Spare fibre in a patch panel drawer is wound in long turns between two guides, one near each end. Design the guide. Datum: its M3 standoff, at floor level, with x pointing to the drawer's nearer side; mm.

- Standoff: 4.2 across, 3.8 high. The screw has a 7 mm washer.
- Two 3.5 holes in the 1.2 thick floor, at x -9, y ±22, can stop it from turning. Nothing may stand out below the floor.
- The fixings at the drawer's other end are a mirror image.
- Room: a splice tray ends at x -58, the drawer's side begins at x 75, and the case's top passes 36 above the floor.
- Fibre must not bend tighter than 30 radius, nor ride up off the guide.
- It bears only slack fibre, part of the drawer's 20 N of contents.
- Indoors; 20,000 a year.

Fibre turns through only half a circle here before it crosses to the other guide, so half a drum is enough. Its radius is 39 mm, and about 38 at the foot after draft and rounding, which is well above the 30 mm limit.

Three tabs reach out to 60 mm radius and keep the turns down. Their undersides are 22.8 mm above the floor.

The part is symmetric about its middle, so one ABS moulding serves both ends. It is an open cup with walls of about 2.2 mm. The mould parts under the tabs, and the drum narrows downward from there, so no slides are needed.

A boss fits round the standoff and stands 0.2 mm proud of it, so that the washer clamps the plastic and not the steel. Two pegs, 2.9 mm across, stop rotation. They are 1 mm long and end inside the floor's thickness.

The model, in FreeCAD:

```python
"""Spool. x = 0 is the drum's flat side, so the standoff, the brief's datum, lies at x = 21; z = 0 is the floor's top."""

import math
import FreeCAD as App
import Part
from FreeCAD import Vector

T = 1.21
STANDOFF_L = 5
DRAFT = 1
FLOOR_R = 0.6
BOSS_D, BOSS_HOLE, BOSS_H = 7.5, 4.5, STANDOFF_L - T + 0.2  # just proud of its standoff, so that the screw clamps it
DRUM_R = 39
SPOOL_R = 60
SPOOL_TAB_ANGLE = 30
SPOOL_TAB_R = 3
SPOOL_SCREW = 21
SPOOL_H, SPOOL_WALL = 25, 2.2
PEG_D, PEG_H, PEG_X, PEG_Y = 2.9, 1, 12, 22

Z = Vector(0, 0, 1)


def half_drum(z, inset=0, shrink=0):
    """The drum's D-shaped outline at height z, with rounded corners, drawn in by shrink."""
    corner_r = 2 * FLOOR_R
    r = DRUM_R - inset
    x = inset + corner_r
    y = math.sqrt((r - corner_r)**2 - x**2)
    angle = math.degrees(math.atan2(y, x))
    flat_x = inset + shrink
    return Part.Wire([
        Part.makeCircle(r - shrink, Vector(0, 0, z), Z, -angle, angle),
        Part.makeCircle(corner_r - shrink, Vector(x, y, z), Z, angle, 180),
        Part.makeLine(Vector(flat_x, y, z), Vector(flat_x, -y, z)),
        Part.makeCircle(corner_r - shrink, Vector(x, -y, z), Z, 180, 360 - angle),
    ])


def drafted_down(inset, top, depth):
    """A prism that narrows downward from z = top, with its corners and lower edges rounded."""
    shrink = depth * math.tan(math.radians(DRAFT))
    prism = Part.makeLoft([half_drum(top - depth, inset, shrink), half_drum(top, inset)], True, True)
    lower_edges = [e for e in prism.Edges if e.BoundBox.ZMax < top - depth / 2]
    return prism.makeFillet(FLOOR_R, lower_edges)


under_tabs = SPOOL_H - SPOOL_WALL


def sector(radius, start, angle):
    """A slice of the rim, from the angle start on."""
    piece = Part.makeCylinder(radius, SPOOL_WALL, Vector(0, 0, under_tabs), Z, angle)
    return piece.rotated(Vector(0, 0, 0), Z, start)


tabs = [
    sector(SPOOL_R, angle - SPOOL_TAB_ANGLE / 2, SPOOL_TAB_ANGLE)
    for angle in (SPOOL_TAB_ANGLE / 2 - 90, 0, 90 - SPOOL_TAB_ANGLE / 2)
]
rim = sector(DRUM_R, -90, 180).multiFuse(tabs).removeSplitter()
rim = rim.makeFillet(SPOOL_TAB_R, [e for e in rim.Edges if e.BoundBox.ZLength > SPOOL_WALL / 2])

# The boss sits round a standoff.
boss = Part.makeCylinder(BOSS_D / 2, BOSS_H, Vector(SPOOL_SCREW, 0, 0))
boss_hole = Part.makeCylinder(BOSS_HOLE / 2, BOSS_H, Vector(SPOOL_SCREW, 0, 0))
pegs = [Part.makeCylinder(PEG_D / 2, PEG_H, Vector(PEG_X, y, -PEG_H)) for y in (-PEG_Y, PEG_Y)]

spool = (
    rim.fuse(drafted_down(0, under_tabs, under_tabs))
    .cut(drafted_down(SPOOL_WALL, SPOOL_H, under_tabs))
    .fuse(boss)
    .cut(boss_hole)
    .multiFuse(pegs)
    .removeSplitter()
)

result = spool
Part.show(result)
```
